A drum throne's seat stands on a screw spindle, and this piece is the nut that holds it on top of the base. From the hub's top face as datum, which carries the piece on a 36 mm rim, there is a 30.6 mm recess 20.5 mm deep below, and a 24.94 mm tube rises through it to 9.7 mm above; the spindle's thread is right-hand, 20 mm over crests, 17 mm at the root, pitch 6 mm with 15 degree flanks, and a 20 mm bush on it must stop against the nut just above the tube. The load is 1,860 N with 167 N m of bending, an M8 hand screw must push a 6.5 mm pad into the thread's groove, an M6 screw 12 mm long must reach the tube 4.5 mm above the datum, and 5,000 are made a year.

Everything here is round about one axis, so it is turned from free-cutting steel bar, cross-drilled and tapped, then chromed.

The thread fills the bore from 10 to 40 mm, five turns. Each turn bears on about 37 mm² of flank, so the pressure is 1,860/185 = 10 N/mm².

Below it a 25 mm counterbore takes the tube. It runs on through a 30 mm skirt, 20 mm down into the hub, so the collar grips nearly 30 mm of tube against the bending without standing taller. The counterbore also gives the thread its run-out, and its floor is the bush's stop.

The body is 42 mm across, which gives the M8 screw 10.5 mm of depth. That hole sits 15 mm up, centred on a ridge of the nut's thread, so the pad comes out opposite the spindle's groove. The M6 hole meets the tube 4.5 mm up.

The model, in FreeCAD:

```python
"""Collar."""

import FreeCAD as App
import Part
from FreeCAD import Vector
from math import cos, radians, sin, tan

SEAT_BORE = 25
COLLAR_D, COLLAR_H, COLLAR_EDGE = 42, 40, 1.2
SKIRT_D, SKIRT_H, SKIRT_EDGE, SPIGOT_H = 30, 20, 0.6, 10  # the collar's counterbore runs on in a skirt, down into the hub
KEY_WAY = 70
KEY_Z = 4.5
KEY_D = 6
KEY_L = 12
LOCK_WAY = 134
LOCK_Z = 15
PAD_HOLE = 6.8
LOCK_TAP = 10.5
PITCH = 6
FLANK = 15
NUT_BORE, NUT_MAJOR, NUT_TIP = 17.7, 20.2, 2.25
STUD_D = 8


def radial(way, r, z):
    """A place at radius r and height z whose z axis points outward."""
    x, y = cos(radians(way)), sin(radians(way))
    return App.Placement(Vector(r * x, r * y, z), App.Rotation(Vector(0, 0, 1), Vector(x, y, 0)))


def side_hole(way, z, d, depth):
    """A drill of diameter d, sunk to depth in the collar's side and standing 1 proud of it."""
    drill = Part.makeCylinder(d / 2, depth + 1)
    drill.Placement = radial(way, COLLAR_D / 2 - depth, z)
    return drill


def thread_groove(tip_r, mouth_r, tip, height):
    """A thread's groove, starting on +x at z = 0 and climbing to height."""
    mouth = tip / 2 + abs(mouth_r - tip_r) * tan(radians(FLANK))
    profile = Part.makePolygon([
        Vector(tip_r, 0, -tip / 2),
        Vector(mouth_r, 0, -mouth),
        Vector(mouth_r, 0, mouth),
        Vector(tip_r, 0, tip / 2),
        Vector(tip_r, 0, -tip / 2),
    ])
    helix = Part.Wire(Part.makeHelix(PITCH, height, tip_r))
    return helix.makePipeShell([profile], True, True)


# Half section of the collar and its skirt, as radius and height
section = [
    (NUT_BORE / 2, COLLAR_H),
    (COLLAR_D / 2 - COLLAR_EDGE, COLLAR_H),
    (COLLAR_D / 2, COLLAR_H - COLLAR_EDGE),
    (COLLAR_D / 2, COLLAR_EDGE),
    (COLLAR_D / 2 - COLLAR_EDGE, 0),
    (SKIRT_D / 2, 0),
    (SKIRT_D / 2, SKIRT_EDGE - SKIRT_H),
    (SKIRT_D / 2 - SKIRT_EDGE, -SKIRT_H),
    (SEAT_BORE / 2 + SKIRT_EDGE, -SKIRT_H),
    (SEAT_BORE / 2, SKIRT_EDGE - SKIRT_H),
    (SEAT_BORE / 2, SPIGOT_H),
    (NUT_BORE / 2, SPIGOT_H),
]
outline = Part.makePolygon([Vector(-r, 0, z) for r, z in section + section[:1]])
collar = Part.Face(outline).revolve(Vector(0, 0, 0), Vector(0, 0, 1), 360)

# The groove starts inside the seat and runs out above the collar
groove_z = LOCK_Z - 3 * PITCH // 2
groove = thread_groove(NUT_MAJOR / 2, NUT_BORE / 2 - 0.3, NUT_TIP, COLLAR_H + PITCH // 2 - groove_z)
collar = collar.cut(groove.translated(Vector(0, 0, groove_z)))

result = (
    collar
    .cut(side_hole(0, LOCK_Z, STUD_D, LOCK_TAP))
    .cut(side_hole(0, LOCK_Z, PAD_HOLE, COLLAR_D / 2 - 5))
    .cut(side_hole(KEY_WAY - LOCK_WAY, KEY_Z, KEY_D, KEY_L))
)
Part.show(result)
```
